- Holds a ball bearing's outer ring in its seat, so that the shaft can't move along its axis.
- Datum: the ring's exposed side face. The ring is 47 mm outside and its flat face begins at 40.4 mm; inside that lies a rubber seal that must not be touched.
- The housing round the bearing ends 0.2 mm below the datum.
- Three M3 screws come through the housing from behind, 120° apart at 27.5 mm radius. Their tips end 3.3 mm above the datum, close to the turning rotor, where nothing may come loose.
- The shaft inside is 26 mm across.
- Fixed wiring stands all round, outside 38 mm radius.
- Pull: 300 N.
- 10,000 a year.

Loose nuts beside a turning rotor are a risk, so the part is its own nut. That asks for steel: in 3 mm of S355, an M3 thread has six full pitches for 100 N a screw plus its clamping force. The same 3 mm lets the tips come just through. Medium thread locker keeps the screws from backing out.

It is a flat ring, its outside and its bore punched in one stroke. The three screw holes are drilled 2.5 mm and tapped in a jig, for a punch thinner than the steel is apt to break. Then the ring is zinc-plated.

The inside is 41 mm. It bears on the outer ring's face and clears the seal. The outside is 68 mm, which leaves 5 mm of steel beyond each thread and 5.5 mm inside it, and stays 4 mm inside the wiring.

The face needs no step. The bearing stands 0.2 mm out of its housing, so a flat ring meets it first and the screws' force goes into the bearing.

The model, in CadQuery:

```python
"""Bearing retainer. Three screws from behind, through the bearing's housing, draw it onto the outer ring, whose face is at z = 0."""

import cadquery as cq

RETAINER_OD, RETAINER_ID, RETAINER_T = 68, 41, 3
RETAINER_SCREW_R = 27.5
RETAINER_SCREWS = (0, 120, 240)

result = (
    cq.Workplane("XY")
    .circle(RETAINER_OD / 2)
    .circle(RETAINER_ID / 2)
    .polarArray(RETAINER_SCREW_R, RETAINER_SCREWS[0], 360, len(RETAINER_SCREWS))
    .circle(3 / 2)
    .extrude(RETAINER_T)
)
```
